A tracked drill is nose-heavy when it travels, and four identical weights on its rear bumper must add at least 100 kg in a pack no more than 120 mm deep. Measured from the machine's centre plane and the ground, four M16 bolts into the bumper sit at 140 mm each side and four M16 tie bolts for further weights at 278 mm, all at heights 230 and 320. Four M12 bolt heads stand out of the bumper at 45 mm each side, heights 235 and 335, and must stay reachable with a socket. The stabiliser's raised foot pokes 6 mm past the bumper, up to 29 mm each side of centre and 162 mm high. A hood plate begins 369 mm up. The outermost weight also takes two welded 20 kN lashing rings. We need 240 a year, for outdoor use.

Dead weight needs little strength, so this is laser-cut mild steel, 25 mm thick: the four make a 100 mm pack. Each plate is 686 mm wide and 225 mm high, from 140 to 365 mm above the ground, which leaves 4 mm under the hood plate. After the cut-outs that is about 145,000 mm² x 25 mm, or 28.5 kg, so four weigh 114 kg.

Eight 17.5 mm holes pass the M16 bolts. Four 30 mm holes swallow the M12 heads and let a socket in, so the stabiliser can be tightened with the pack in place. A notch 90 mm wide and 45 mm high in the lower edge clears the foot. Only the innermost plate needs the notch, but all four carry it, so there is one cutting file and no wrong order. The outer corners are rounded to 25 mm because people walk past them. Mild steel also takes the lashing rings' welds without preheating, once the scale is ground off under them, before painting. Each ring sits 70 mm outboard of the bumper's bolts, so a straight pull of 20 kN bends the outermost plate with 1400 N m. Across the 190 mm of steel left beside two bolt holes, 25 mm thick, that is about 71 N/mm², a third of the yield strength.

The model, in CadQuery:

```python
"""Tail weight, drawn lying flat: x runs from the machine's centre plane, y is the height above the ground, z the thickness."""

import cadquery as cq

SIDES = (1, -1)
CLEAR = {3: 3.4, 4: 4.5, 6: 6.6, 8: 9, 10: 11, 12: 13.5, 16: 17.5}  # clearance holes for metric screws
JACK_BOLTS = [(s * 45, z) for s in SIDES for z in (235, 335)]
WEIGHT_HALF = 343
WEIGHT_Z = (140, 365)
WEIGHT_T = 25
WEIGHT_BOLTS, WEIGHT_TIES = [[(s * x, z) for s in SIDES for z in (230, 320)] for x in (140, 278)]
NOTCH = 45  # half width and height


def upright_edges(body, y):
    """The notch's edges along z at height y."""
    return body.edges("|Z").edges(
        cq.selectors.BoxSelector((-NOTCH - 1, y - 1, 0), (NOTCH + 1, y + 1, WEIGHT_T))
    )


low, top = WEIGHT_Z
plate = (
    cq.Workplane("XY")
    .center(0, (low + top) / 2)
    .rect(2 * WEIGHT_HALF, top - low)
    .extrude(WEIGHT_T)
    .edges("|Z")
    .fillet(25)
)
notch = cq.Workplane("XY").center(0, low).rect(2 * NOTCH, 2 * NOTCH).extrude(WEIGHT_T)
plate = plate.cut(notch)
plate = upright_edges(plate, low + NOTCH).fillet(15)
plate = upright_edges(plate, low).fillet(5)

result = (
    plate.faces(">Z")
    .workplane(origin=(0, 0, 0))
    .pushPoints(WEIGHT_BOLTS + WEIGHT_TIES)
    .hole(CLEAR[16])
    .faces(">Z")
    .workplane(origin=(0, 0, 0))
    .pushPoints(JACK_BOLTS)
    .hole(30)  # for the socket
)
```
